- Joins the knee and ankle servos of a walking robot's right leg into one rigid shin.
- Datum: knee axis at that servo's outer face; x forward, y down the shin, z inward, mm.
- Knee case: x −10.5 to 30.5, y ±10.5. Ankle axis: (20, 57); its case covers x 9.5 to 30.5, y 26.5 to 67.5. Both run from z = 0 to 33.
- M2 case screws enter at z = 0: x −7.5 and 27.5, y ±7 for the knee; x 13 and 27, y 29.5 and 64.5 for the ankle.
- On each axis, a 5.5 pivot projects outward and a 17.4 boss inward. Gear bumps, 11 diameter and 2 high, stand on the inner faces at (11.5, 0) and (20, 45.5).
- Forks turn about both axes, with inner faces at z = −3 and 38; their 10 mm hubs reach in to −1.6 and 36.6.
- Each step puts 13 N through z = 23.
- 1,500 a year.

Screws can hold the servos only at their outer faces, 23.6 mm from the load, so each step bends the outer plate by about 310 N mm. Its narrowest width is some 25 mm: 51 MPa in 1.21 mm 5052-H32, before the notches add to it.

Three things help. A rib is folded up along the plate's rear edge. A slotted strap, 14.6 mm wide, runs across the front to an inner plate. That plate has nests round the gear bumps with only 0.1 mm of play, so it shares the bending. At the rib's upper relief, y = 18.4, the plate is down to 25 mm and the rib starts just below: only the inner plate and the strap's foot, which stands along the front edge there, help. The reliefs beside strap and rib are 2.2 mm wide with round ends, because this part is loaded at every step.

The pivot slots and nests are open, towards the rear for the knee and downward for the ankle. Each servo slides in and is pushed home before its screws are tightened. Rounded mouths lead the bumps in. Laser cutting and bending suit the volume.

The model, in FreeCAD:

```python
"""Right shin frame: the left one, drawn with y up the shin, is mirrored at the end so that y runs down."""

import math

import FreeCAD as App
import Part
from FreeCAD import Vector

T = 1.21  # the stock gauge nearest to 1.2
BEND_R = 1.25
BEND = BEND_R + T  # from a flange's outer face to the start of its bend
EDGE_R = 1.0
CLEAR_2 = 2.4
NEAR, FAR, CASE_W, CASE_H = 10.5, 30.5, 21.0, 33.0
BOSS_D = 17.4
BUMP_X, BUMP_D = 11.5, 11.0
PIVOT_D = 5.5
CASE_HOLES = [(x, y) for x in (-7.5, 27.5) for y in (-7.0, 7.0)]
CASE_GAP = 0.3  # between a case and the sheet beside it
SHIN_AHEAD, SHIN_DOWN = FAR - CASE_W / 2, 57.0  # the ankle axis, from the knee servo
STRAP_Y, STRAP_W, SLOT_PITCH = -18.5, 14.6, 4.1
RIB_X, RIB_Y, RIB_TOP = 1.0, (-44.0, -19.5), 5.0  # stiffens the back of the shin's outer plate
SHIN_RELIEF = 2.2  # round-ended notches beside strap and rib, where the shin bends at every step
NEST_PLAY = 0.1  # round each servo's gear bump, so that the shin's inner plate shares the weight
X = Vector(1, 0, 0)
Z = Vector(0, 0, 1)


def at_x(x):
    """Sketch in (y, z); extrudes toward +x."""
    return App.Placement(Vector(x, 0, 0), App.Rotation(Vector(1, 1, 1), 120))


def at_z(z):
    return App.Placement(Vector(0, 0, z), App.Rotation())


def outline(*corners):
    """A face through corners (u, v) or (u, v, radius); (u, v, None) is the middle of an arc between its neighbours."""
    points = [Vector(c[0], c[1], 0) for c in corners]
    path = []  # start, middle and end of the curve at each corner
    for i, corner in enumerate(corners):
        before, point, after = points[i - 1], points[i], points[(i + 1) % len(points)]
        if len(corner) == 2:
            path.append((point, None, point))
        elif corner[2] is None:
            path.append((before, point, after))
        else:
            radius = corner[2]
            back, ahead = (before - point).normalize(), (after - point).normalize()
            angle = back.getAngle(ahead) / 2
            reach = radius / math.tan(angle)
            middle = point + (back + ahead).normalize() * (radius / math.sin(angle) - radius)
            path.append((point + back * reach, middle, point + ahead * reach))
    edges = []
    last = path[-1][2]
    for start, middle, end in path:
        if last.distanceToPoint(start) > 1e-6:
            edges.append(Part.LineSegment(last, start).toShape())
        if middle is not None:
            edges.append(Part.Arc(start, middle, end).toShape())
        last = end
    return Part.Face(Part.Wire(edges))


def holes(places, diameter):
    """Round holes, as cutters through a sheet."""
    return [Part.makeCylinder(diameter / 2, T + 2, Vector(u, v, -1)) for u, v in places]


def sheet(face, place, cutters=()):
    """A flat of the stock gauge, cut and then put in place."""
    solid = face.extrude(Z * T)
    for cutter in cutters:
        solid = solid.cut(cutter)
    return solid.transformed(place.toMatrix())


def bend(start, end, first, second):
    """A bend about the line from start to end, between two flats whose outer faces look toward first and second."""
    start, end = Vector(*start), Vector(*end)
    corners = [start + first * BEND_R, start + first * BEND, end + first * BEND, end + first * BEND_R]
    strip = Part.Face(Part.makePolygon(corners + corners[:1]))
    return strip.revolve(start, first.cross(second), math.degrees(first.getAngle(second)))


SHIN_HOLES = CASE_HOLES + [(SHIN_AHEAD + y, x - SHIN_DOWN) for x, y in CASE_HOLES]


def make_left_shin_frame():
    """Ribbed outer plate, slotted strap and inner plate, in the frame of the knee servo. Both servos slide in along the pivot slots, and are pushed home in their nests before they are screwed tight."""
    half, slot, nest, inner = CASE_W / 2, PIVOT_D / 2 + 0.25, BUMP_D / 2 + NEST_PLAY, CASE_H + CASE_GAP
    front, ankle_x, ankle_y = FAR + CASE_GAP, SHIN_AHEAD, -SHIN_DOWN
    rib, edge, top, low = RIB_X + BEND, front - BEND_R, STRAP_Y + STRAP_W / 2, STRAP_Y - STRAP_W / 2
    relief_r = SHIN_RELIEF / 2
    strap_root = [
        (front, top + SHIN_RELIEF), (edge, top + SHIN_RELIEF), (edge - relief_r, top + relief_r, None), (edge, top),
        (edge, low), (edge - relief_r, low - relief_r, None), (edge, low - SHIN_RELIEF), (front, low - SHIN_RELIEF),
    ]

    outer_face = outline(
        (-NEAR, half, 2), (front, half, 1.5), *strap_root, (front, ankle_y - NEAR, 2),
        # ankle pivot slot
        (ankle_x + slot, ankle_y - NEAR), (ankle_x + slot, ankle_y), (ankle_x, ankle_y + slot, None),
        (ankle_x - slot, ankle_y), (ankle_x - slot, ankle_y - NEAR),
        (ankle_x - half, ankle_y - NEAR, 2), (ankle_x - half, ankle_y + 4, 3),
        # rib and its relief
        (rib, RIB_Y[0]), (rib, RIB_Y[1]), (rib + relief_r, RIB_Y[1] + relief_r, None), (rib, RIB_Y[1] + SHIN_RELIEF),
        (RIB_X - 0.5, RIB_Y[1] + SHIN_RELIEF, EDGE_R), (-7, -half, 1.5), (-NEAR, -half, 2),
        # knee pivot slot
        (-NEAR, -slot), (0, -slot), (slot, 0, None), (0, slot), (-NEAR, slot),
    )
    outer_plate = sheet(outer_face, at_z(-T), holes(SHIN_HOLES, CLEAR_2))

    rib_bend = bend((rib, RIB_Y[0], BEND_R), (rib, RIB_Y[1], BEND_R), -Z, -X)
    rib_face = outline((RIB_Y[0], BEND_R), (RIB_Y[1], BEND_R), (RIB_Y[1], RIB_TOP, EDGE_R), (RIB_Y[0], RIB_TOP, EDGE_R))
    rib_plate = sheet(rib_face, at_x(RIB_X))

    outer_bend = bend((edge, low, BEND_R), (edge, top, BEND_R), -Z, X)
    strap_face = outline((low, BEND_R), (top, BEND_R), (top, inner - BEND_R), (low, inner - BEND_R))
    strap_slots = []
    slot_r, slot_reach = 1.0, 21 / 2
    for y in (STRAP_Y - SLOT_PITCH, STRAP_Y, STRAP_Y + SLOT_PITCH):
        z = inner / 2
        straight = slot_reach - slot_r
        strap_slots.append(outline(
            (y + slot_r, z - straight), (y + slot_r, z + straight), (y, z + slot_reach, None),
            (y - slot_r, z + straight), (y - slot_r, z - straight), (y, z - slot_reach, None),
        ).extrude(Z * T))
    strap = sheet(strap_face, at_x(front), strap_slots)
    inner_bend = bend((edge, low, inner - BEND_R), (edge, top, inner - BEND_R), X, Z)

    rear, foot = BOSS_D / 2 + 0.5, ankle_y + BOSS_D / 2 + 0.5
    inner_face = outline(
        (rear, half, EDGE_R), (front, half, 1.5), *strap_root, (front, foot, EDGE_R),
        # ankle nest, with lead-ins
        (ankle_x + nest, foot, EDGE_R), (ankle_x + nest, ankle_y + BUMP_X), (ankle_x, ankle_y + BUMP_X + nest, None),
        (ankle_x - nest, ankle_y + BUMP_X), (ankle_x - nest, foot, EDGE_R),
        (rear, foot, EDGE_R),
        # knee nest, with lead-ins
        (rear, -nest, EDGE_R), (BUMP_X, -nest), (BUMP_X + nest, 0, None), (BUMP_X, nest), (rear, nest, EDGE_R),
    )
    inner_plate = sheet(inner_face, at_z(inner))

    return outer_plate.multiFuse([rib_bend, rib_plate, outer_bend, strap, inner_bend, inner_plate]).removeSplitter()


result = make_left_shin_frame().mirror(Vector(0, 0, 0), Vector(0, 1, 0))
Part.show(result)
```
